- Closes the end of a steel tube in a panel saw's frame and gives other frame parts something to bolt to.
- Tube: 300 x 150 mm outside, 10 mm wall, outer corners of 20 mm radius. Once the frame is welded, nobody can reach inside.
- Bolted on: a flat plate with two 13.5 mm holes for M12 screws, on the tube's long centre line, 90 mm each side of the middle. The screws reach 15 mm past the joint.
- Flat sheet covers lie on the tube's sides right up to the joint.
- Worst load: a saw carriage runs into its end stop and pulls the bolted plate away with 28 kN, shared by the two screws.
- Dry hall with wood dust.
- 160 a year.

No hand gets inside the tube, so nuts are out and the cap itself must hold the threads. That makes it a plate, laser-cut from mild steel S235 and welded on; the two M12 holes are drilled and tapped after welding, so that heat can't shift them.

The screws reach in 15 mm, and I make the plate 15 mm thick to use all of it. Each screw pulls with 14 kN midway between the tube's long walls, where the plate hangs on welds 5 mm deep, 145 mm apart from middle to middle. Taken as a hinged strip 130 mm wide, less the 12 mm hole, that gives 14,000 x 145 / 4 = 508 N m over 4,425 mm³, or 115 MPa. The welded edge makes it less.

The outline is the tube's own, 300 x 150 mm with 20 mm corners, so the plate doesn't stand out under the sheet covers. The weld's bead does, and has to be ground flush. A square edge would give the weld no groove, and grinding would take most of the weld away. So after laser cutting, the plate's edge toward the tube gets a chamfer of 5 mm x 45° all round, which is filled with weld and ground flush. Each long wall then takes 7,000 N of a screw's pull over 130 x 5 mm of weld, or 11 MPa, and 43 MPa with the bending that comes from the wall's middle lying 2.5 mm further in than the weld's. What the welded edge takes off the plate's bending comes on top, at the weld's root. Should the weld yield there, the plate still carries the pull as the hinged strip.

The part in CadQuery (millimetres):

```python
"""Bed cap. Closes the bed's beams and the uprights."""

import cadquery as cq

BED_SECTION = (150, 300, 10)
BED_CAP_T = 15
WELD_GROOVE = 5  # chamfer toward the tube, filled with weld and ground flush
BED_END_SCREWS = (-90, 90)

result = (
    cq.Workplane("XY")
    .box(BED_SECTION[1], BED_SECTION[0], BED_CAP_T)
    .edges("|Z")
    .fillet(20)
    .faces("<Z")
    .edges()
    .chamfer(WELD_GROOVE)  # the tube is on the underside
    .faces(">Z")
    .workplane(origin=(0, 0, 0))
    .pushPoints([(x, 0) for x in BED_END_SCREWS])
    .hole(12)
)
```
